We need the upper cross member of a lift carriage, 300 a year. It is welded between two upright side plates whose inner faces are 528 apart. A linear actuator pushes up on a lug welded under its middle, normally with 2800 N and with 4800 N at its limit. A second, smaller actuator hangs from another lug, 130 from the middle, and pulls or pushes with up to 1 kN. On top, 200 to each side of the middle, sits a rubber buffer with an M6 stud 6 long; the buffers end the lift's travel against a sheet hood. There is free height for a member of up to 60. The carriage must not sag visibly, because the rollers that guide it sit on these side plates.

The main load is a 4800 N push at mid-span: 4800 x 528 / 4 = 634 N m if I count the ends as free to turn. A square tube of 50 x 50 x 4 has a section modulus of about 9500 mm³, so it sees 67 MPa. In S355 that leaves plenty for the welds and the smaller actuator. At the normal 2800 N it bends by less than 0.2 mm.

A tube also resists twist from lugs that are pushed off line, which a flat bar would not, and its flat faces take lugs and buffers without brackets.

It is sawn square to 528 and fits between the plates. The only other work is two M6 threads in the upper wall at 200 from the middle. The 4 mm wall gives four turns of thread, enough for a buffer that is only ever pressed on.

CAD program (build123d, mm):

```python
"""Top tube."""

from build123d import *

FINGER_X = 250
FINGER_T = 20
SIDE_PLAY = 1
SLIDE_LIP = (3, 5)  # thickness and height of the lips on the slides; a gripper finger runs in slides against each side plate, and so sets the plates' distance
SLIDE_T = FINGER_T + 2 * (SIDE_PLAY + SLIDE_LIP[0])
SIDE_X = FINGER_X + SLIDE_T / 2  # inner face of a side plate
TOP_BUFFER_X = 200
TUBE, TUBE_WALL, TUBE_R = 50, 4, 8


def cut_holes(plane, places, size, depth):
    """Cuts round holes of that diameter, or round-ended slots of that (width, height), square through the sheet at plane."""
    with BuildSketch(plane) as sketch:
        with Locations(*places):
            if isinstance(size, tuple):
                SlotOverall(max(size), min(size), rotation=90 * (size[1] > size[0]))
            else:
                Circle(size / 2)
    extrude(sketch.sketch, amount=depth, both=True, mode=Mode.SUBTRACT)


def cross_tube():
    with BuildPart() as tube:
        with BuildSketch(Plane.YZ):
            RectangleRounded(TUBE, TUBE, TUBE_R)
            RectangleRounded(TUBE - 2 * TUBE_WALL, TUBE - 2 * TUBE_WALL, TUBE_R - TUBE_WALL, mode=Mode.SUBTRACT)
        extrude(amount=SIDE_X, both=True)
    return tube.part


stock = cross_tube()
with BuildPart() as tube:
    add(stock)
    cut_holes(Plane.XY.offset(TUBE / 2), [(-TOP_BUFFER_X, 0), (TOP_BUFFER_X, 0)], 6, 2 * TUBE_WALL)  # M6

result = tube.part
```
